Upper skin of a quadcopter frame for dry use; 250 a year. Millimetres from the centre, nose −y; repeat in all quadrants unless signed.
- Motor at (103, 82), 13 N up: four M3 screws on a 16 circle, 45° off line A, which runs inward at 23° to x.
- Cells, 21.7 diameter: on A, 52.5 and 77 from the motor; and (33, 20).
- Tabs, 3 thick (distance from motor/length). 13 off A, nose or tail side: 19/10, 34/8, 64.5/7. 12 off a 42° line, waist side: 24/10, 48/10, 72/10. Along and across A: ±8/4.
- Tabs 8 long: (21.5, 72.5) along y; (8, 80.5) along x.
- Three 2.2 leads enter 26 along A.
- A 36 × 47 board and a 37 × 37 one pass the centre; a soldering iron enters at (0, +50), for joints under the plate at (±5.5, +70).
- 4.5 leads, 7.2 apart, at (−2, +71).
- Wires at y −56; 11-wide sleeve tied at (1, −68), turned 45°.
- Fingers reach (−28.5, 0).

The outline and all the openings come from one laser cut in 3 mm plywood, which needs no tooling at 250 a year. The edge runs 2 to 3 mm outside the walls, with a 13 mm radius round each motor.

Cell holes are 22.1 mm, so a 21.7 mm cell slides in with room for glue. Slots are 3.3 mm wide for sheet at its upper limit, and 0.15 mm longer than the tabs.

The main hatch is 40 × 50 mm, which passes the 36 × 47 mm and 37 × 37 mm boards. That leaves a bridge of 33 − 11.05 − 20 = 1.95 mm to each waist cell hole. These bridges are delicate until the cells are glued in. A 35 × 28 mm tail hatch admits the soldering iron. Each motor's three leads share a 14 × 9 mm slot, long enough for them to enter at a slant. A 14 mm notch in the waist lets finger and thumb in.

CAD program (CadQuery, mm):

```python
"""Top plate."""

import math
import cadquery as cq

PLY, LEDGE = 3, 2
SLOT_PLAY = 0.3
TAB_PLAY = 0.15
MOTOR_X, MOTOR_Y = 103, 82
ARM_ANGLE, FLANK_ANGLE = 23, 42
TIP_R = 13
NOSE_HALF = 23
NOSE_START = 63
NOSE_END = 82
NOSE_R = 7
ARM_OUT = 14.5
ARM_START = 9.5
FLANK_OUT = 13.5
FLANK_START = 14.5
WAIST_R, USB_NOTCH_X, USB_NOTCH_W = 8, -28.5, 14  # the notch lets finger and thumb hold a USB plug
ARM_TABS = [(19, 10), (34, 8), (64.5, 7)]  # (middle, length) of each tab, clear of the cells
FLANK_TABS = [(24, 10), (48, 10), (72, 10)]
NOSE_TABS, BULKHEAD_TABS, WEB_TABS = [(0, 8)], [(-8, 8), (8, 8)], [(-8, 4), (8, 4)]
HATCH_W, HATCH_L, HATCH_R = 40, 50, 3  # the boards go in and are cooled through it
LEAD_SLOT_AT, LEAD_SLOT_L, LEAD_SLOT_W = 26, 14, 9
TAP_SLOT_Y, TAP_SLOT_L, TAP_SLOT_W = -56, 36, 8
TAIL_HATCH_Y, TAIL_HATCH_W, TAIL_HATCH_L = 50, 35, 28  # for the soldering iron at the power socket
M3_CLEAR = 3.4
TIE_HOLE_D = 3.2
CELL_HOLE_D = 22.1
OUTER_CELL_AT, ARM_CELL_PITCH = 52.5, 24.5
WAIST_CELL_X, WAIST_CELL_PITCH = 33, 40
MOTOR_PCD = 16
BOLT_STEP = MOTOR_PCD / 2 * math.cos(math.radians(45))
BALANCE_Y = -67
BALANCE_TURN = 45
BUNDLE_W = 11
BUNDLE_TIE_AT = 1.5
XT60_PINS = 7.2
XT60_HOLE = (-2, 71)
POWER_D = 4.5
TIE_W = 2.5
TIE_SINK = math.sqrt(TIE_HOLE_D ** 2 - TIE_W ** 2)  # a tie is this much narrower than the pitch of its two holes
CORNERS = [(-1, -1), (1, -1), (1, 1), (-1, 1)]


def at(x, y, turn=0):
    return cq.Location((x, y, 0), (0, 0, 1), turn)


def on_arm(sx, sy, along=0, aside=0, angle=ARM_ANGLE):
    """A place in plan with its x toward the hub; aside counts toward the nose or the tail."""
    heading = math.atan2(-sy * math.sin(math.radians(angle)), -sx * math.cos(math.radians(angle)))
    return at(sx * MOTOR_X, sy * MOTOR_Y, math.degrees(heading)) * at(along, -sx * sy * aside)


def plan(place):
    x, y, _ = place.toTuple()[0]
    return x, y


BALANCE_PLACE = at(0, BALANCE_Y, BALANCE_TURN)
MOTORS = [on_arm(*c) for c in CORNERS]
ARM_WALLS = [on_arm(*c, aside=ARM_OUT - PLY / 2) for c in CORNERS]
FLANK_WALLS = [on_arm(*c, aside=PLY / 2 - FLANK_OUT, angle=FLANK_ANGLE) for c in CORNERS]
NOSE_WALLS = [at(sx * (NOSE_HALF - PLY / 2), sy * (NOSE_START + NOSE_END) / 2, 90) for sx, sy in CORNERS]
BULKHEAD, TAIL_WALL = at(0, PLY / 2 - NOSE_END), at(0, NOSE_END - PLY / 2)
CROSS_WEBS = [m * at(0, 0, 90) for m in MOTORS]
MOTOR_BOLTS = [m * at(a * BOLT_STEP, b * BOLT_STEP) for m in MOTORS for a, b in CORNERS]
PAIR_AT = OUTER_CELL_AT + ARM_CELL_PITCH / 2
PAIRS = [*[(on_arm(*c, PAIR_AT), ARM_CELL_PITCH) for c in CORNERS],
         *[(at(sx * WAIST_CELL_X, 0, 90), WAIST_CELL_PITCH) for sx in (-1, 1)]]
CELLS = [place * at(end * pitch / 2, 0) for place, pitch in PAIRS for end in (-1, 1)]


def plate_blank(webs, web_tabs):
    """The outline, the cell holes, and the slots for the walls and these webs."""
    arm_edge, flank_edge = ARM_OUT + LEDGE, FLANK_OUT + LEDGE
    nose_x, nose_y = NOSE_HALF + LEDGE, NOSE_END + PLY
    arm, flank = math.radians(ARM_ANGLE), math.radians(FLANK_ANGLE)
    arm_start, flank_start = ARM_START - LEDGE, FLANK_START - 2 * LEDGE
    root = (MOTOR_X - nose_x - arm_edge * math.sin(arm)) / math.cos(arm)
    waist = plan(on_arm(1, 1, (MOTOR_Y - flank_edge * math.cos(flank)) / math.sin(flank), -flank_edge, FLANK_ANGLE))[0]

    flank_corner = plan(on_arm(1, 1, flank_start, -flank_edge, FLANK_ANGLE))
    tip_start = plan(on_arm(1, 1, flank_start, -math.sqrt(TIP_R ** 2 - flank_start ** 2), FLANK_ANGLE))
    tip_middle = (MOTOR_X + TIP_R * math.cos(math.radians(45)), MOTOR_Y + TIP_R * math.sin(math.radians(45)))
    tip_end = plan(on_arm(1, 1, arm_start, math.sqrt(TIP_R ** 2 - arm_start ** 2)))
    arm_corner = plan(on_arm(1, 1, arm_start, arm_edge))
    arm_root = plan(on_arm(1, 1, root, arm_edge))

    body = (
        cq.Workplane("XY")
        .moveTo(0, 0)
        .lineTo(waist, 0)
        .lineTo(*flank_corner)
        .lineTo(*tip_start)
        .threePointArc(tip_middle, tip_end)
        .lineTo(*arm_corner)
        .lineTo(*arm_root)
        .lineTo(nose_x, nose_y)
        .lineTo(0, nose_y)
        .close()
        .extrude(PLY)
        .mirror("YZ", union=True)
        .mirror("XZ", union=True)
    )
    for corner, radius in (((waist, 0), WAIST_R), ((nose_x, nose_y), NOSE_R),
                           (flank_corner, LEDGE), (arm_corner, LEDGE), (arm_root, LEDGE)):
        body = (
            body.edges("|Z")
            .filter(lambda e: math.dist((abs(e.Center().x), abs(e.Center().y)), corner) < 0.01)
            .fillet(radius)
        )

    body = (
        body.pushPoints([(USB_NOTCH_X - USB_NOTCH_W, 0)])
        .slot2D(2 * USB_NOTCH_W, USB_NOTCH_W)
        .cutBlind(PLY)
        .pushPoints(CELLS)
        .circle(CELL_HOLE_D / 2)
        .cutBlind(PLY)
    )
    for walls, tabs in ((ARM_WALLS, ARM_TABS), (FLANK_WALLS, FLANK_TABS), (NOSE_WALLS, NOSE_TABS),
                        ([BULKHEAD, TAIL_WALL], BULKHEAD_TABS), (webs, web_tabs)):
        for middle, length in tabs:
            body = (
                body.pushPoints([wall * at(middle, 0) for wall in walls])
                .rect(length + TAB_PLAY, PLY + SLOT_PLAY)
                .cutBlind(PLY)
            )
    return body


def hatch(width, length):
    return cq.Workplane("XY").box(width, length, PLY, centered=(True, True, False)).edges("|Z").fillet(HATCH_R)


blank = plate_blank(MOTORS + CROSS_WEBS, WEB_TABS)
plate = (
    blank.pushPoints(MOTOR_BOLTS)
    .circle(M3_CLEAR / 2)
    .cutBlind(PLY)
    .pushPoints([on_arm(*c, LEAD_SLOT_AT) for c in CORNERS])
    .slot2D(LEAD_SLOT_L, LEAD_SLOT_W)
    .cutBlind(PLY)
    .cut(hatch(HATCH_W, HATCH_L))
    .cut(hatch(TAIL_HATCH_W, TAIL_HATCH_L).translate((0, TAIL_HATCH_Y, 0)))
    .pushPoints([(0, TAP_SLOT_Y)])
    .slot2D(TAP_SLOT_L, TAP_SLOT_W)
    .cutBlind(PLY)
    .pushPoints([(XT60_HOLE[0] + side * XT60_PINS / 2, XT60_HOLE[1]) for side in (-1, 1)])
    .circle((POWER_D + SLOT_PLAY) / 2)
    .cutBlind(PLY)
    .pushPoints([BALANCE_PLACE * at(side * (BUNDLE_W + TIE_SINK) / 2, -BUNDLE_TIE_AT) for side in (-1, 1)])
    .circle(TIE_HOLE_D / 2)
    .cutBlind(PLY)
)

result = plate
```
